A robot's lower arm, in ductile iron, is bolted to its elbow reducer by twelve M16 screws in three equal groups. One of these parts lies under the heads of each group.
- Screws: four to a group, 20° apart on a 92 mm radius, class 12.9, tightened to about 125 kN. Their heads are 24 mm across.
- Seat: a machined ring in the arm, from 62 to 126 mm radius, with 17.5 mm holes. The arm is 39 mm thick there.
- Screw length is 70 mm, and at least 24 mm of it must reach the reducer.
- The joint passes 11.3 kN m at its peak and must not slip.
- 9,000 a year.

Tightened straight onto the arm, each head would press on 212 mm² of iron with 125 kN, or 590 MPa. That is close to what ductile iron bears, so it could settle and the screws lose some of their grip. They need most of it: the peak torque asks 11.3 kN m / (12 × 0.092 m) = 10 kN of friction from each.

One curved plate under four screws is quicker to place than four loose washers, and it cannot turn with a head. At 4.76 mm thick it spreads the load to a ring about 29.5 mm across, and the pressure falls to some 280 MPa. The screws still reach 26 mm into the reducer.

I cut it by laser from C45, harden it to 38 HRC so the heads do not dig in, then tumble and blacken it. It is 40 mm wide and spans 84°, so every head lies fully on it. The corners are well rounded.

CAD program (build123d, mm):

```python
"""J3 washer plate."""

import math
from collections import namedtuple
from build123d import *

X = Vector(1, 0, 0)
Z = Vector(0, 0, 1)


def level(z, x=0, y=0):
    """A plane that looks up."""
    return Plane((x, y, z), X, Z)


def flip(plane):
    return Plane(plane.origin, plane.x_dir, -plane.z_dir)


def polar(r, angle):
    return r * math.cos(math.radians(angle)), r * math.sin(math.radians(angle))


def ring(r, count, first=0):
    return tuple(polar(r, first + k * 360 / count) for k in range(count))


def moved(plane, point):
    return Plane(plane.from_local_coords(Vector(*point)), plane.x_dir, plane.z_dir)


def outward(plane, point):
    """A plane moved to a point, with its x away from where it was."""
    origin = moved(plane, point).origin
    return Plane(origin, origin - plane.origin, plane.z_dir)


PITCH = {4: 0.7, 5: 0.8, 6: 1, 8: 1.25, 10: 1.5, 12: 1.75, 16: 2, 20: 2.5, 24: 3, 30: 1.5}
TAP_DRILL = {4: 3.3, 5: 4.2, 6: 5, 8: 6.8, 10: 8.5, 12: 10.2, 16: 14, 20: 17.5, 24: 21}
CLEARANCE = {4: 4.5, 5: 5.5, 6: 6.6, 8: 9, 10: 11, 12: 13.5, 16: 17.5, 20: 24}
DOWEL_LONG = {6: 16, 8: 20, 16: 40}
Hole = namedtuple("Hole", "plane d depth tap tap_depth ream", defaults=(0, 0, 0))  # drilled down from its plane
Seat = namedtuple("Seat", "plane d high fit island", defaults=(False, 0))  # round face or bore above its plane; a fit has a lead-in


class Dowel(namedtuple("Dowel", "d plane")):
    """A pin that stands half on each side of a joint's face."""

    def hole(self, way=-1, play=0, through=0):
        """Reamed into what lies under the face (-1) or over it (1)."""
        deep = through or DOWEL_LONG[self.d] / 2 + 2
        return Hole(self.plane if way < 0 else flip(self.plane), self.d - (0.2 if self.d < 13 else 0.5), deep, 0, deep - 0.5, self.d + play)

    def on(self, frame):
        return self._replace(plane=Plane(frame.location * self.plane.location))


class Screws(namedtuple("Screws", "size length grip plane points")):
    """A pattern of cap screws: their heads bear on the plane, and the thread begins grip below it."""

    def planes(self, down=0):
        return [moved(self.plane, (*p, -down)) for p in self.points]

    def clear(self):
        return [Hole(p, CLEARANCE[self.size], self.grip + 1) for p in self.planes()]

    def tapped(self, through=0):
        thread = (through or self.length - self.grip) + 2 * PITCH[self.size]
        return [Hole(p, TAP_DRILL[self.size], thread + 2 * PITCH[self.size], self.size, thread) for p in self.planes(self.grip)]

    def sunk(self, d, high):
        return [Seat(p, d, high) for p in self.planes()]

    def dowel(self):
        """The pin that clocks the joint, between the first two screws."""
        a, b = map(Vector, self.points[:2])
        return Dowel(8 if self.size > 8 else 6, outward(self.plane.offset(-self.grip), (a + b).normalized() * a.length))

    def on(self, frame):
        return self._replace(plane=Plane(frame.location * self.plane.location))


def groups(r, count, step, first):
    """Three groups of screws, one on each post of a reducer's carrier."""
    return tuple(polar(r, first + 120 * g + (k - (count - 1) / 2) * step) for g in range(3) for k in range(count))


Reducer = namedtuple("Reducer", "name ratio thick carrier pins body rim bore cranks sun case flange post spigot case_screws carrier_screws input_bearing bearings_at", defaults=(None, ()))
RV3 = Reducer("cycloidal reducer, RV-500N class", 257, 130, 115, 129, 139, 162, 18, 70, 12, (15, 106), (34, 56), 90, 0,
              Screws(10, 40, 22, flip(level(34)), ring(151, 24)), Screws(16, 70, 43.76, flip(level(-43.76)), groups(92, 4, 20, 30)))
WASHER_THICK = 4.76


def arcs(corners):
    """A closed wire through corners (start, middle, end); a corner without a middle is sharp."""
    edges = []
    for (a, m, b), (following, _, _) in zip(corners, corners[1:] + corners[:1]):
        edges += ([Edge.make_three_point_arc(a, m, b)] if m else []) + [Edge.make_line(b, following)]
    return Wire(edges)


def point(frame, x=0, y=0, z=0):
    return [round(c, 3) for c in (frame * Pos(x, y, z)).position]


def way(frame, x=0, y=0, z=0):
    return [round(c, 6) for c in ((frame * Pos(x, y, z)).position - frame.position).normalized()]


def thread(male, d, pitch, plane, z0, z1):
    return {"male": male, "d": d, "pitch": pitch, "from": point(plane.location, z=z0), "to": point(plane.location, z=z1)}


reducer = RV3
wide = 40
past = 12

screws = reducer.carrier_screws
group = screws.points[:len(screws.points) // 3]
r, first, last = math.hypot(*group[0]), *(math.degrees(math.atan2(y, x)) for x, y in (group[0], group[-1]))
angles = (first - past, (first + last) / 2, last + past)
with BuildPart() as piece:
    with BuildSketch() as outline:
        add(Face(arcs([tuple(Vector(polar(r + s * wide / 2, a)) for a in angles[::s]) for s in (1, -1)])))
        fillet(outline.vertices(), wide / 3)
        with Locations(*group):
            Circle(CLEARANCE[screws.size] / 2, mode=Mode.SUBTRACT)
    extrude(amount=WASHER_THICK)

result = piece.part
```
